At each end of a linear bushing's sleeve, something must stop the plastic ball cage from working its way out. Measured inward from the sleeve's end face, there is a groove 13.3 mm across from 0.35 to 1.65 mm, reached through a 12.7 mm mouth. The cage's shoulder, 11.84 mm across, stands at 1.5 mm, and a spigot 10.8 mm across rises 0.35 mm from it.

A rubber seal goes in afterwards; its bead shares the groove and needs the outer 0.7 mm, and the spigot must not touch the seal. The cage pushes with less than 5 N. We build 100,000 bushings a year with two of these in each, and they must go in from the end without tools inside the bore.

A split ring that closes through the mouth and springs open needs no other fixing. It is blanked from hardened spring strip, 0.4 mm thick: just more than the 0.35 mm spigot, and thin enough to leave the seal its room.

Free, it is 13.5 mm across, so it presses into the 13.3 mm groove. To pass the 12.7 mm mouth it must lose π x 0.8 = 2.5 mm of circumference; the 2.8 mm gap allows that with about 0.3 mm left.

The bore is 11.2 mm free and about 11.0 mm when fitted. It clears the spigot by 0.1 mm a side and covers the cage's shoulder by about 0.4 mm. Corners at the gap are rounded to 0.4 mm. Closing strains the ring by an estimated 0.8%, so it may keep a small set; that is to be tested.

The model, in CadQuery:

```python
"""Retaining ring."""

import cadquery as cq

END_GROOVE_D = 13.3  # takes the ring and the seal's bead
RING_D = END_GROOVE_D + 0.2  # presses into its groove
RING_T = 0.4
RING_BORE = 11.2
RING_GAP = 2.8
RING_CORNER = 0.4

gap = cq.Workplane("XY").box(RING_D, RING_GAP, RING_T, centered=(False, True, False))

ring = (
    cq.Workplane("XY")
    .circle(RING_D / 2)
    .circle(RING_BORE / 2)
    .extrude(RING_T)
    .cut(gap)
    .edges("|Z")
    .fillet(RING_CORNER)
)

result = ring
```
